We need a soft hold for the iron handle of a heavy pipe wrench, 20,000 a year. Fitters pull on it with 400 N and sometimes lean on it with 900 N, in wet gloves and in the cold. It must not creep along the handle or turn.

Measured from the metal's tail end, it starts 253.5 mm forward. There the bar is 33 mm high and 19.5 thick; over the next 6 mm it steps down to 29.4 by 16. It narrows to 28 mm high halfway, then ends in a round tail of 16 mm radius, 13 mm thick. Both sides have a sloping recess down to a 5 mm web.

A slot through the tail, centred 28.5 mm from the end, measures 38 by 18 mm, pinched to 13 mm at mid-length. The tool must still hang there on a 10 mm peg. The handle arrives powder coated.

Creep is the main risk, so the grip is moulded in place rather than pushed on: TPE, injected over the coated handle. It follows the side recesses and passes through both ends of the tail slot, joining one side to the other. That keys it against sliding without glue.

The wall is 2.5 mm, enough to feel soft and keep the cold iron off the hand, and even, because it follows the stepped-down metal. At the front it finishes about 0.7 mm proud of the bar.

Around the slot ends the wall leaves an opening of 33 by 13 mm at the middle plane, which flares outward by 15 degrees a side. A 10 mm peg goes in easily, and the mould can draw. At the slot's pinched middle the metal stays bare, so the mould can hold the tail central there. The covered length is 256 mm, room for two hands.

The part in FreeCAD (millimetres):

```python
"""Grip. x runs toward the tail, where the metal ends at x = 400.5; y = 0 and z = 0 are the middle of the bar's height and thickness."""

import math

import FreeCAD as App
import Part
from FreeCAD import Vector

CAST_DRAFT = 1.5
TAIL_X, TAIL_R, WAIST_X, WAIST_H = 384.5, 16, 265, 14
RIM_T, BEAM_T, CORE_T, TAIL_T, WEB_T = 36, 19.5, 16, 13, 5  # thicknesses
EDGE_R, RECESS_R, WEB_R = 2.5, 2, 4
GRIP_X, GRIP_WALL, STEP_X, BEAM_H, CORE_H = 147, 2.5, 153, 16.5, 14.7
# the angle at which the bar widens from its waist to run smoothly into the round tail
FLARE = math.asin(TAIL_R / math.hypot(TAIL_X - WAIST_X, WAIST_H)) - math.atan2(WAIST_H, TAIL_X - WAIST_X)
FLARE_X, FLARE_H = TAIL_X - TAIL_R * math.sin(FLARE), TAIL_R * math.cos(FLARE)
TAIL = [(WAIST_X, -WAIST_H, 2000), (FLARE_X, -FLARE_H, 0), (TAIL_X + TAIL_R, 0), (FLARE_X, FLARE_H, 0), (WAIST_X, WAIST_H, 2000)]
SIDE = [(66, -18.4, 0), (GRIP_X + 1, -BEAM_H, 6), (STEP_X, -CORE_H, 6), *TAIL,
        (STEP_X, CORE_H, 6), (GRIP_X + 1, BEAM_H, 6), (100, BEAM_H, 0)]
TAIL_PLAN = [(STEP_X, CORE_T / 2, 6), (410, TAIL_T / 2, 0)]
PLAN = [(115, BEAM_T / 2, 0), (GRIP_X + 1, BEAM_T / 2, 6), *TAIL_PLAN]
RECESS_X, WEB_X, RECESS_H, WEB_H = -53, -17.5, 30, 14.5  # where rim and floor of the recess begin, and their heights
HANG_X, HANG_L, HANG_H, HANG_DRAFT = 372, 33, 13, 15  # two bare lands in the slot centre the tail in the grip's mould


def line(a, b):
    return Part.LineSegment(a, b).toShape()


def arc(a, b, c):
    return Part.Arc(a, b, c).toShape()


def outline(points):
    """A wire through points: (x, y, r) is a corner rounded by r, (x, y) lies on an arc between its neighbours."""
    first = Vector(points[0][0], points[0][1], 0)
    edges, at = [], first
    for a, b, c in zip(points, points[1:], points[2:] + points[:1]):
        corner = Vector(b[0], b[1], 0)
        after = Vector(c[0], c[1], 0)
        if len(b) == 2:
            edges.append(arc(at, corner, after))
            at = after
        elif len(a) == 3 and b[2]:
            r = b[2]
            back = (Vector(a[0], a[1], 0) - corner).normalize()
            ahead = (after - corner).normalize()
            half_angle = back.getAngle(ahead) / 2
            inward = (back + ahead).normalize()
            start = corner + back * (r / math.tan(half_angle))
            end = corner + ahead * (r / math.tan(half_angle))
            edges.append(line(at, start))
            edges.append(arc(start, corner + inward * (r / math.sin(half_angle) - r), end))
            at = end
        elif len(a) == 3:
            edges.append(line(at, corner))
            at = corner
    edges.append(line(at, first))
    return Part.Wire(edges)


def grown(points, d):
    """The points of a side outline, moved outward by d."""
    moved = []
    for i, (x, y, *r) in enumerate(points):
        near = points[max(i - 1, 0):i + 2]
        normals = [
            Vector(b[1] - a[1], a[0] - b[0], 0).normalize()
            for a, b in zip(near, near[1:]) if len(a) == len(b) == 3
        ] or [Vector(1, 0, 0)]
        out = normals[0] + normals[-1]
        out = out * (2 * d / out.dot(out))
        if r and r[0]:
            convex = normals[0].cross(normals[-1]).z > 0
            r = [r[0] + d if convex else r[0] - d]
        moved.append((x + out.x, y + out.y, *r))
    return moved


def oblong(x0, x1, height, z=0):
    """A round-ended wire from x0 to x1, at height z."""
    r = height / 2
    p1, p2 = Vector(x0 + r, r, z), Vector(x1 - r, r, z)
    p3, p4 = Vector(x1 - r, -r, z), Vector(x0 + r, -r, z)
    return Part.Wire([
        line(p1, p2),
        arc(p2, Vector(x1, 0, z), p3),
        line(p3, p4),
        arc(p4, Vector(x0, 0, z), p1),
    ])


def creases(half, start, above=0.01):
    """The sharp edges of a half whose middles lie higher than above, but for those on its end at start."""
    sharp = []
    for edge in half.Edges:
        middle = edge.discretize(3)[1]
        if middle.z > above and abs(middle.x - start) > 0.01:
            faces = half.ancestorsOfType(edge, Part.Face)
            a, b = (f.normalAt(*f.Surface.parameter(middle)) for f in (faces[0], faces[-1]))
            if a.cross(b).Length > math.sin(math.radians(10)):
                sharp.append(edge)
    return sharp


def beam(side, plan, start, skin=0):
    """The I-beam from start on, within a side outline and a plan; with skin, the outside of a coat of that thickness."""
    plan = [(x, z + skin, r) for x, z, r in plan] + [(plan[-1][0], -1, 0), (plan[0][0], -1, 0)]
    end, slope = HANG_X + HANG_L / 2 + 4.5 - skin, (RECESS_H - WEB_H) / 2

    thickness = Part.Face(outline(plan)).extrude(Vector(0, 0, 200))
    thickness.translate(Vector(0, 0, -100))
    thickness.rotate(Vector(0, 0, 0), Vector(1, 0, 0), 90)

    bottom = outline(grown(side, skin))
    top = outline(grown(side, skin - RIM_T * math.tan(math.radians(CAST_DRAFT))))
    top.translate(Vector(0, 0, RIM_T))
    half = Part.makeLoft([bottom, top], True, True)
    half = half.common(thickness)
    half = half.cut(Part.makeBox(200, 200, 200, Vector(start - 200, -100, -100)))
    half = half.makeFillet(EDGE_R + skin, creases(half, start))

    recess = Part.makeLoft([
        oblong(WEB_X, end, WEB_H - skin, WEB_T / 2 + skin),
        oblong(RECESS_X, end + slope, RECESS_H - skin, RIM_T / 2 + 0.5 + skin),
    ], True, True)
    half = half.cut(recess)
    half = half.makeFillet(RECESS_R + skin / 2, creases(half, start, WEB_T / 2 + skin + 1))
    half = half.makeFillet(WEB_R - skin, creases(half, start))

    flare = RIM_T * math.tan(math.radians(HANG_DRAFT))
    x0, x1 = HANG_X - HANG_L / 2, HANG_X + HANG_L / 2
    half = half.cut(Part.makeLoft([
        oblong(x0, x1, HANG_H),
        oblong(x0 - flare, x1 + flare, HANG_H + 2 * flare, RIM_T),
    ], True, True))
    if not skin:
        r = HANG_H / 2 + GRIP_WALL
        for angle in (0, 180):
            hole = Part.makeCone(r, r + flare, RIM_T, Vector(-(HANG_L - HANG_H) / 2, 0, 0))
            hole.rotate(Vector(0, 0, 0), Vector(0, 0, 1), angle)
            hole.translate(Vector(HANG_X, 0, 0))
            half = half.cut(hole)
    return half.fuse(half.mirror(Vector(0, 0, 0), Vector(0, 0, 1))).removeSplitter()


def handle_casting():
    """The outside of the casting's tail, from a little before the grip."""
    return beam(SIDE, PLAN, 120)


def grip_skin():
    """The outside of the grip, filled."""
    x = GRIP_X - 10
    side = [(x, -CORE_H, 0), *TAIL, (x, CORE_H, 0)]
    return beam(side, [(x, CORE_T / 2, 0), TAIL_PLAN[-1]], GRIP_X, GRIP_WALL)


result = grip_skin().cut(handle_casting()).removeSplitter()
Part.show(result)
```
